A curved arm of 6061 aluminium runs on steel rollers, 40 mm in diameter and 20 mm wide, whose centres lie on a radius of 1,115 mm about the arm's centre; this part is the track on the inner side of their channel. It lies in a milled bed that faces outward, 22 mm wide with 2 mm of that kept free for a side track, at 1,091.75 mm radius and 99.2° long, not counting its ends, which run out on a cutter's radius of 23 mm, and beyond the bed the channel's wall stands 1.5 mm higher. Each roller covers 18 mm of the bed's width and may press with 7 kN; rollers run off the track's ends and come back up to 1 mm out of line, and 400 tracks are needed a year.

Seven kilonewtons over 18 mm is 390 N/mm. On bare aluminium the contact pressure would be √(390 x 57,800 / (π x 20)) = 600 MPa, over twice the metal's yield, and the rollers would dent it. So the track is hard 301 spring strip, which also needs no coating.

Between bed and roller there are 1,115 - 20 - 1,091.75 = 3.25 mm. I give 0.15 to the adhesive and 0.1 to running play, which leaves a strip 3 mm thick. It fills the bed's length. The side track leaves it 20 mm of the bed's width, and I make it 19.5 mm wide. A strip of the full 20 mm would have no side play: slit 0.1 mm too wide, or with adhesive behind the side track, it wouldn't go into the bed. It is laid against the bed's wall opposite the side track, where it still carries each roller over 18 mm.

The strip is rolled to the radius first. Laid straight on an outward-curving bed, it would spring up at its ends and peel the bond.

The last 25 mm or so at each end slopes down by 1.6 mm. The tip is then 1.4 mm thick and level with the channel's wall, so a returning roller climbs on without a step.

The model, in build123d:

```python
"""Inner race."""

import math
from collections import namedtuple
from build123d import *

TRACK_R = 1115
ROLLER_D = 40
RACE_T = 3
RACE_W = 19.5  # the side track leaves 20 in the bed; the strip is laid against the wall opposite
BOND, RACE_PLAY = 0.15, 0.1  # glass beads in the epoxy set the bond line; at 0.2 under both this track and the outer one, a roller would still have 0.1 of play between them
CHANNEL_IN, CHANNEL_OUT = (TRACK_R + s * (ROLLER_D / 2 + RACE_PLAY + RACE_T + BOND) for s in (-1, 1))
RACE_ENDS = (-17.2, 82)
RAMP_ANGLE = 1.3
RAMP_DROP = 1.6
Y = Vector(0, 1, 0)
ADD = Mode.ADD
SIDE = Plane.XZ
Via = namedtuple("Via", "x y")


def sin(angle):
    return math.sin(math.radians(angle))


def cos(angle):
    return math.cos(math.radians(angle))


def polar(r, angle):
    """x and z from the arm's centre."""
    return -r * cos(angle), r * sin(angle)


def outline(*points):
    """A sketch through corners (x, y) or (x, y, radius); a Via between two corners makes that side an arc."""
    edges, count = [], len(points)
    for k, p in enumerate(points):
        if not isinstance(p, Via):
            q, r = points[(k + 1) % count], points[(k + 2) % count]
            edges.append(Edge.make_three_point_arc(p[:2], tuple(q), r[:2]) if isinstance(q, Via) else Edge.make_line(p[:2], q[:2]))
    face = Face(Wire(edges))
    for p in points:
        if len(p) == 3:
            face = face.fillet_2d(p[2], [min(face.vertices(), key=lambda v: math.hypot(v.X - p[0], v.Y - p[1]))])
    return face if face.normal_at().Z > 0 else -face


def prism(sketch, plane, start, end, mode=ADD, taper=0):
    """Extrudes a sketch of the plan, side or end view along z, y or x, with draft if taper gives one."""
    way = Y if plane is SIDE else plane.z_dir
    solid = Solid.extrude(Pos(way * start) * (plane * sketch), way * (end - start))
    if taper:
        walls = [face for face in solid.faces() if abs(face.normal_at().dot(way)) < 0.5]
        solid = solid.draft(walls, Plane(way * start, z_dir=way * (end - start)), taper)
    add(solid, mode=mode)


def race_outline(bed, way):
    (a0, a1), middle, face, tip = RACE_ENDS, sum(RACE_ENDS) / 2, bed + way * RACE_T, bed + way * (RACE_T - RAMP_DROP)
    return outline(polar(bed, a0), Via(*polar(bed, middle)), polar(bed, a1), polar(tip, a1), polar(face, a1 - RAMP_ANGLE), Via(*polar(face, middle)), polar(face, a0 + RAMP_ANGLE), polar(tip, a0))


with BuildPart() as race:
    prism(race_outline(CHANNEL_IN + BOND, 1), SIDE, -RACE_W / 2, RACE_W / 2)

result = race.part
```
